Behind a lathe's spindle, a box of 2 mm steel sheet catches the coolant that runs out of the hollow spindle, and this part closes the box's open rear end. Seen from the spindle axis, that end reaches 75 mm to each side, 75 mm up and 125 mm down, and its four walls end 4 mm short of each corner; bars of 44 mm pass out along the axis, and a tube turning at up to 6,000 rpm ends 65 mm inside. The box's far wall has a 76 mm hole round the tube and four M5 screws on a 110 mm circle at 45°, whose 8.5 mm heads are put in and tightened through this part; should the drain in the floor block, coolant must spill to the rear and not through that hole, and 600 pieces are needed a year.

This is a wall with a window, and the window has to serve the bar, the screws and the overflow. I make it 100 mm square, centred on the axis, with 10 mm corner radii. A 44 mm bar then has 28 mm of room on every side.

The screw heads reach 38.9 + 4.25 = 43.1 mm from the axis both sideways and up or down, so they pass 6.9 mm inside the edges. A round window would need 118.5 mm to let them through, and would cut more from the wall that stops the spray.

The lower edge lies 50 mm under the axis, and the 76 mm hole ends at 38 mm. If the drain blocks, coolant therefore leaves through the window while it is still 12 mm below the hole.

The plate is laser-cut from the same 2 mm sheet as the box and follows its outline, with corners of 4 mm radius. It is welded on with a tight seam, and both are powder-coated together. Where the box's walls stop short of the corners, they leave slits 2 mm wide each way, or 2.8 mm across. The two lower slits must be welded shut before coating, or coolant runs out there and never rises to the window.

The part in FreeCAD (millimetres):

```python
"""Collector end. X runs along the spindle axis toward the chuck, and Z points up; the box's open end lies at X = -1200."""

import FreeCAD as App
import Part
from FreeCAD import Vector

THIN = 2


def pad(u0, u1, v0, v1, r, a, b):
    """Extrudes a rounded rectangle in Y and Z from a to b along X."""
    box = Part.makeBox(b - a, u1 - u0, v1 - v0, Vector(a, u0, v0))
    corners = [e for e in box.Edges if abs(e.tangentAt(e.FirstParameter).x) > 0.9]
    return box.makeFillet(r, corners)


UNION_X = (-1120, -1045)

plate = pad(-75, 75, -125, 75, 4, UNION_X[0] - 80 - THIN, UNION_X[0] - 80)
opening = pad(-50, 50, -50, 50, 10, UNION_X[0] - 90, UNION_X[0])

result = plate.cut(opening)
Part.show(result)
```
